A cleanroom machine stands on a frame with uprights of stainless 304, and we need its fore-and-aft members. Measured from the front face of the frame, the front uprights end at 25 mm and the rear ones begin at 840 mm; all are 50 mm wide across the machine. Two members join them at the bottom, where 25 mm thick foot bars meet their inner sides. A third lies at the top between cross members with the same gap, flush under the cabinet. Posts 25 mm square come up beneath it, centred 395 and 800 mm from the front face, and stop 25 mm below the cabinet. Another post stands on one bottom member, 395 mm back. Each member carries up to 600 N between supports. One part should serve all three places, 60 a year.

The gap between the end members is 840 − 25 = 815 mm, so that is the length, with square ends. I take 50 × 25 × 2 mm tube in 304, the steel of the frame it is welded into, and lay it flat. The 50 mm width matches the uprights, so the weld runs across their whole face. The 25 mm height fills the space over the posts and matches the foot bars.

The bottom members have no posts under them, so the worst span is the full 815 mm. With 600 N in its middle the moment is 600 × 815 / 4 = 122 N·m, and the section modulus is about 2290 mm³, which gives some 53 MPa. That is low for 304.

The part has no holes, so a saw cut at each end finishes it, and it can't be fitted the wrong way round. It is passivated after welding.

The model, in FreeCAD:

```python
"""Stand side rail."""

import FreeCAD as App
import Part
from FreeCAD import Vector

TUBE, TUBE_WALL, TUBE_CORNER = 25, 2, 3
FLAT_TUBE = 50
STAND_FRONT = 5
STAND_REAR = 870


def rounded_bar(length, width, height, radius):
    """Makes a centred bar along X with its four long edges rounded."""
    bar = Part.makeBox(length, width, height, Vector(-length / 2, -width / 2, -height / 2))
    long_edges = [e for e in bar.Edges if abs(e.CenterOfMass.x) < 0.001]
    return bar.makeFillet(radius, long_edges)


def box_tube(length, width=TUBE, height=TUBE):
    outside = rounded_bar(length, width, height, TUBE_CORNER)
    inside = rounded_bar(length, width - 2 * TUBE_WALL, height - 2 * TUBE_WALL, TUBE_CORNER - TUBE_WALL)
    return outside.cut(inside)


length = STAND_REAR - STAND_FRONT - 2 * TUBE
width = FLAT_TUBE

result = box_tube(length, width)
Part.show(result)
```
